- Metal thread in the wall of a printed nylon socket, for a strut that steadies an actuator.
- The strut's fork has an M7 x 0.75 threaded foot, 9 mm long. It enters at 45 degrees to the wall's outer face and is turned there until it lines up with the strut.
- The wall swells there into a dome 42 mm across. The part may go 9 mm deep under the dome's outer face, and can be fitted from inside before the socket is lined.
- Load: an estimated 370 N at every step. The strut pulls at an angle on the fork's pin, 8.5 mm above the dome's outer face: depending on the strut, up to 360 N along the wall and up to 150 N outward.
- If glue fails, the part must not come out.
- Sweat. 120 a year.

An insert pushed in from outside would hang on its glue alone. This anchor goes in from inside: a post passes through the wall, and an 18 x 24 mm plate stays behind it. Outside the post, about 120 mm2 of plate bears flat on the nylon, so 150 N outward gives 1.3 MPa. The 360 N along the wall acts 14.5 mm above that seat and tips the plate with up to 5.2 N m; the seat's section modulus is some 475 mm3, so this adds 11 MPa at the edge. Printed nylon bears about 15 MPa for good, so 12 MPa there would pass. But at the far edge the same sum has the seat pull with 10 MPa, and only glue can do that. Without it, 150 N at most 11 mm from the plate's middle balances 1.6 N m, and the rest falls on the post's sides, in some 5 mm of nylon. So it is not yet shown that the anchor stays tight, nor that it stays in once the glue has failed. Before anyone walks on it, two anchors in printed domes, one glued and one greased so that the epoxy cannot stick, must take 370 N at the strut's angle 3 million times: the first must stay tight, the second must stay in. Epoxy fills the rest.

The post is 10 x 17 mm. Its width leaves 1.5 mm beside the M7 thread; its length makes room for the 45 degree slant, with more than the 9 mm of thread needed. The top is cut to a gable whose one face is square to the hole, so drill and tap start without wandering. The plate's edge is chamfered by 1.25 mm for a rounded corner in the nylon, and its R8 corners avoid sharp notches there. The rounding is R1.5, with 0.25 mm of play beside the plate, so the flat seat begins 1.25 mm in from the plate's edge. With a chamfer of 0.8 mm the plate would land on the rounding, 0.07 mm short of its seat. Held right against one wall of the pocket, it would still hang on the rounding, 0.25 mm short, so it is centred as it is pulled home. If it slides back only as far as it must, 0.02 mm, it rides up by 0.02 mm, which the epoxy takes up.

It is milled from 7075 in two set-ups and anodised; the slanted hole is drilled and tapped in a jig.

The model, in CadQuery:

```python
"""Wall anchor."""

import math

import cadquery as cq

ANCHOR_POST = (10, 17, 2.5)
ANCHOR_ANGLE = 45
GABLE_OUT, GABLE_W, GABLE_TOP = 2, 10, 4.6  # the post ends in a gable, with one face square to the fork
ANCHOR_PLATE = (18, 24, 8)
ANCHOR_PLATE_T = 2
ANCHOR_EDGE = 1.25  # clears the R1.5 rounding of the nylon, with 0.25 of play beside the plate
ANCHOR_H = 8
ANCHOR_SHIFT = 3.3
FOOT_D = 7
SIN, COS = math.sin(math.radians(ANCHOR_ANGLE)), math.cos(math.radians(ANCHOR_ANGLE))
ANCHOR_MOUTH, ANCHOR_SLANT = cq.Vector(0, -ANCHOR_SHIFT, 0), cq.Vector(0, SIN, -COS)
GABLE_FACE = ANCHOR_MOUTH - ANCHOR_SLANT * GABLE_OUT
RIDGE = GABLE_FACE + cq.Vector(0, COS, SIN) * (GABLE_W / 2)


def rounded_block(sizes, height):
    """A block with rounded upright edges, standing on the underside of the anchor."""
    width, length, radius = sizes
    return (
        cq.Workplane("XY", origin=(0, 0, -ANCHOR_H))
        .rect(width, length)
        .extrude(height)
        .edges("|Z")
        .fillet(radius)
    )


front, back = -ANCHOR_POST[1] / 2, ANCHOR_POST[1] / 2

plate = rounded_block(ANCHOR_PLATE, ANCHOR_PLATE_T).faces(">Z").edges().chamfer(ANCHOR_EDGE)
post = rounded_block(ANCHOR_POST, ANCHOR_H + GABLE_TOP)

above_gable = (
    cq.Workplane("YZ")
    .polyline([
        (front, RIDGE.z - RIDGE.y + front),
        (RIDGE.y, RIDGE.z),
        (RIDGE.y + RIDGE.z, 0),
        (back, 0),
        (back, GABLE_W),
        (front, GABLE_W),
    ])
    .close()
    .extrude(ANCHOR_POST[0], both=True)
)

foot_hole = (
    cq.Workplane(cq.Plane(origin=GABLE_FACE, xDir=(1, 0, 0), normal=ANCHOR_SLANT))
    .circle(FOOT_D / 2)
    .extrude(3 * ANCHOR_H)
)

result = plate.union(post).cut(above_gable).cut(foot_hole)
```
